- Upper front panel of a lift-up instrument door. It carries the hinges, a status strip and a badge.
- Needed: 400 a year.
- Datum: door's left edge (x), bench (z), plane of the foremost line (depth).
- Space: x 0 to 445, from the lower panel's edge at z 288.8. The face continues that panel's curve: radius 950 mm, foremost at z 160.
- Case behind: its side edges follow the face 21.5 mm further back, foam seals meet the panel's rim at 20 mm, and its top is at z 402.
- Hinge pads, 3 mm thick, seat at depth 30; screws at x 35 and 410, z 324 and 348. Each hinge resists with 2.5 N m.
- A 2 mm tie sheet seats at depth 30; screws at z 305, x 40, 140, 305, 405, and at z 337, x 62, 140, 305, 383.
- Oval status strip 314 × 30 mm, centred at x 222.5, z 400, depth 29.5, leaning back 22°; its key mat and board, 110 × 13 mm, reach 5.1 mm behind it, and its lead goes to the rear.
- Badge 46 × 56 × 1 mm, centred at x 222.5, z 356.
- Splashes of dilute acid and alkali; flame-retardant material required.
- Moulds open in two halves.

A curved face, a leaning oval cup and twelve screw points would be many joined pieces in sheet. Moulded in flame-retardant ABS they are one, and 400 a year can carry a simple tool.

Everything is arranged along the front-to-back pull. Walls are 3 mm with 1° draft, and 1.5 mm radii inside where the face meets the rim. The cup's wall is thinner: 2.5 mm, and about 1.4 mm just short of the oval's tips, where its draft falls to about 0.7°; ABS still fills that. The strip's oval front is glued on the edge of a cup open to the front, and its key mat and board lie inside. The lead's 6 mm hole is formed by a core pin that butts on the cup's floor, so no slide is needed.

All twelve bosses end at depth 30 and have 2.45 mm pilots for 2.9 mm thread-forming screws. A hinge's 2.5 N m over screws 24 mm apart pulls about 104 N on one boss. The badge lies in a flat recess, 0.7 mm deep in the middle, which locates it and leaves it 0.3 mm proud there. Cut square to the face, about 12° off the pull, the recess would be undercut by up to about 0.06 mm at its lower edge and at its sides, which draw in toward the bottom. So all its edges run straight forward from its floor, opening with at least 1° draft.

The part in FreeCAD (millimetres):

```python
"""Top door panel."""

import math
import FreeCAD as App
import Part
from FreeCAD import Vector

RIGHT = Vector(1, 0, 0)
FRONT = Vector(0, -1, 0)
BACK = Vector(0, 1, 0)
PLATE = 2
WALL, DRAFT = 3, 1  # mouldings
INSIDE_R = WALL / 2
BOSS_D, BOSS_PILOT, BOSS_DRAFT = 6.4, 2.45, 0.55  # for 2.9 mm thread-forming screws


def rectangle(x0, x1, z0, z1, radius, y):
    """A wire with rounded corners, across y."""
    r, d = radius, radius * (1 - math.sqrt(0.5))
    points = [(x0 + r, z0), (x1 - r, z0), (x1 - d, z0 + d),
              (x1, z0 + r), (x1, z1 - r), (x1 - d, z1 - d),
              (x1 - r, z1), (x0 + r, z1), (x0 + d, z1 - d),
              (x0, z1 - r), (x0, z0 + r), (x0 + d, z0 + d)]
    points = [Vector(x, y, z) for x, z in points]
    edges = []
    for i in range(0, 12, 3):
        start, end, middle = points[i:i + 3]
        edges.append(Part.LineSegment(start, end).toShape())
        edges.append(Part.Arc(end, middle, points[(i + 3) % 12]).toShape())
    return Part.Wire(edges)


def drafted(x0, x1, z0, z1, radius, wide, narrow):
    """A block along y with draft: the outline has its size at wide and leans in toward narrow."""
    k = abs(narrow - wide) * math.tan(math.radians(DRAFT))
    return Part.makeLoft([rectangle(x0, x1, z0, z1, radius, wide),
                          rectangle(x0 + k, x1 - k, z0 + k, z1 - k, radius - k, narrow)], True, True)


def bosses(places, height=45):
    """Hollow screw bosses to take out of a moulding's room; each rises from the wall to its seat."""
    taper = height * math.tan(math.radians(BOSS_DRAFT))
    return [Part.makeCone(BOSS_D / 2, BOSS_D / 2 + taper, height, place, FRONT).cut(
            Part.makeCone(BOSS_PILOT / 2, BOSS_PILOT / 2 - taper, height, place, FRONT)) for place in places]


OVEN_W = 445
CASE_H = 402
BOW_R, BOW_Z, DOOR_DEPTH = 950, 160, 20  # the doors are foremost at BOW_Z; their rims follow the bow
OVEN_SEAM_Z = 289
STRIP_H = 30
OVEN_STRIP = 316
STRIP_TILT = 22
STRIP_Y = 29.5
STRIP_Z = 400
BADGE_W = 46
BADGE_H = 56
BADGE_Z = 356
HINGE_IN = 6
HINGE_Y = 64
HINGE_PAD = 34
HINGE_DOOR_SCREWS = [Vector(x, HINGE_Y + 3 - HINGE_PAD, CASE_H - HINGE_IN - drop)
                     for x in (35, OVEN_W - 35) for drop in (48, 72)]
LINER_STEP_Y = 30
LINER_X = (40, 140, OVEN_W - 140, OVEN_W - 40)
TOP_PANEL_SCREWS = ([Vector(x, LINER_STEP_Y + PLATE, 305) for x in LINER_X]
                    + [Vector(x, LINER_STEP_Y + PLATE, 337) for x in (62, *LINER_X[1:3], OVEN_W - 62)])
STATUS_JACK = (38, 0)


def bow_y(z):
    return BOW_R - math.sqrt(BOW_R**2 - (z - BOW_Z) ** 2)


def bow(back=0, inset=0):
    """All that lies behind the doors' face, set back or set in."""
    return Part.makeCylinder(BOW_R - inset, OVEN_W + 200, Vector(-100, BOW_R + back, BOW_Z), RIGHT)


def bowed_face(panel):
    return max([f for f in panel.Faces if isinstance(f.Surface, Part.Cylinder)], key=lambda f: f.Area)


def panel_blank(width, z0, z1, inset=0):
    """A door panel, solid to behind its rim."""
    rim = max(bow_y(z0), bow_y(z1)) + DOOR_DEPTH + 1
    blank = drafted(inset, width - inset, z0 + inset, z1 - inset, 4.5 - inset / 2, rim + 8 * bool(inset), -3)
    blank = blank.common(bow(inset=inset))
    if not inset:
        blank = blank.makeFillet(2, bowed_face(blank).Edges)
    return blank


def oval(x, z, width, height, y0, y1):
    """An elliptical plug along y that has its size at y0 and leans in toward y1."""
    lean = abs(y1 - y0) * math.tan(math.radians(DRAFT * 1.3))
    wires = []
    for y, k in ((y0, 0), (y1, lean)):
        centre = Vector(x, y, z)
        ellipse = Part.Ellipse(centre + Vector(width / 2 - k, 0, 0), centre + Vector(0, 0, height / 2 - k), centre)
        wires.append(Part.Wire([ellipse.toShape()]))
    return Part.makeLoft(wires, True, True)


def strip_pod(x, y, z, length):
    """The oval cup, open to the front, that holds a status strip."""
    pod = oval(x, z, length + 1, STRIP_H + 1, y + 30, y - 10)
    # The strip leans back on the top edge of the door
    place = App.Placement(Vector(x, y, z), App.Rotation(RIGHT, -STRIP_TILT))
    front = Part.makeBox(length + 84, 60, 100, Vector(-length / 2 - 42, -60, -50))
    return pod.cut(front.transformed(place.toMatrix()))


def strip_pocket(x, y, z, length):
    """The hollow of the cup; its tips are blunt, so that its floor can be rounded into its walls."""
    half = length / 2 - 4.5
    k = 40 * math.tan(math.radians(DRAFT))
    low = z - STRIP_H
    tips = Part.Face(Part.makePolygon([
        Vector(x - half, y - 10, low), Vector(x + half, y - 10, low),
        Vector(x + half - k, y + 30, low), Vector(x - half + k, y + 30, low),
        Vector(x - half, y - 10, low)])).extrude(Vector(0, 0, 2 * STRIP_H))
    pocket = oval(x, z, length - 5, STRIP_H - 5, y - 10, y + 30).common(tips)
    pocket = pocket.cut(bow(DOOR_DEPTH - WALL))
    return pocket.makeFillet(INSIDE_R, [e for e in bowed_face(pocket).Edges if e.Length > STRIP_H])


def strip_room(room, x, y, z, length):
    """In a door's room: the wall round the strip's cup, and the radius of that wall and the rim."""
    room = room.cut(oval(x, z, length, STRIP_H, y - 10, y + 40))
    return room.makeFillet(INSIDE_R, bowed_face(room).Edges)


def shield(grow=0):
    half, top = BADGE_W / 2 + grow, BADGE_H / 2 + grow
    a, b = Vector(-half, top, 0), Vector(half, top, 0)
    c, d = Vector(9 + grow, 5 - top, 0), Vector(-9 - grow, 5 - top, 0)
    return Part.Wire([Part.LineSegment(a, b).toShape(),
                      Part.Arc(b, Vector(0.86 * half, 0, 0), c).toShape(),
                      Part.Arc(c, Vector(0, -top, 0), d).toShape(),
                      Part.Arc(d, Vector(-0.86 * half, 0, 0), a).toShape()])


def badge_seat(width):
    """A seat just under the door's face, square to it."""
    tilt = math.degrees(math.asin((BADGE_Z - BOW_Z) / BOW_R))
    return (App.Placement(Vector(width / 2, bow_y(BADGE_Z), BADGE_Z), App.Rotation(RIGHT, 90 - tilt))
            * App.Placement(Vector(0, 0, -0.7), App.Rotation()))


def top_panel_skin():
    strip = (OVEN_W / 2, STRIP_Y, STRIP_Z, OVEN_STRIP)
    skin = panel_blank(OVEN_W, OVEN_SEAM_Z + 0.2, CASE_H)
    skin = skin.fuse(strip_pod(*strip)).removeSplitter()
    skin = skin.cut(strip_pocket(*strip))
    # The badge's recess opens straight forward, along the pull; the shield's sides grow by only four fifths of the lean
    lean = 1.2 * math.tan(math.radians(DRAFT * 1.3))
    wires = []
    for y, k in ((0, 0), (1.2, lean)):
        place = App.Placement(Vector(0, -y, 0), App.Rotation()) * badge_seat(OVEN_W)
        wires.append(shield(0.3 + k).transformed(place.toMatrix()))
    skin = skin.cut(Part.makeLoft(wires, True, True))
    return skin.cut(bow(DOOR_DEPTH))


def top_panel_room():
    room = panel_blank(OVEN_W, OVEN_SEAM_Z + 0.2, CASE_H, WALL)
    room = strip_room(room, OVEN_W / 2, STRIP_Y, STRIP_Z, OVEN_STRIP)
    return room.cut(bosses([p - BACK * 3 for p in HINGE_DOOR_SCREWS] + [p - BACK * PLATE for p in TOP_PANEL_SCREWS]))


skin = top_panel_skin()
room = top_panel_room()

# The hole for the lead, through the floor of the strip's cup
lead = Part.makeCylinder(3, 31, Vector(OVEN_W / 2 + STATUS_JACK[0], STRIP_Y + 9, STRIP_Z - 6), BACK)

moulding = skin.cut(room).cut(lead)

result = moulding.removeSplitter()
Part.show(result)
```
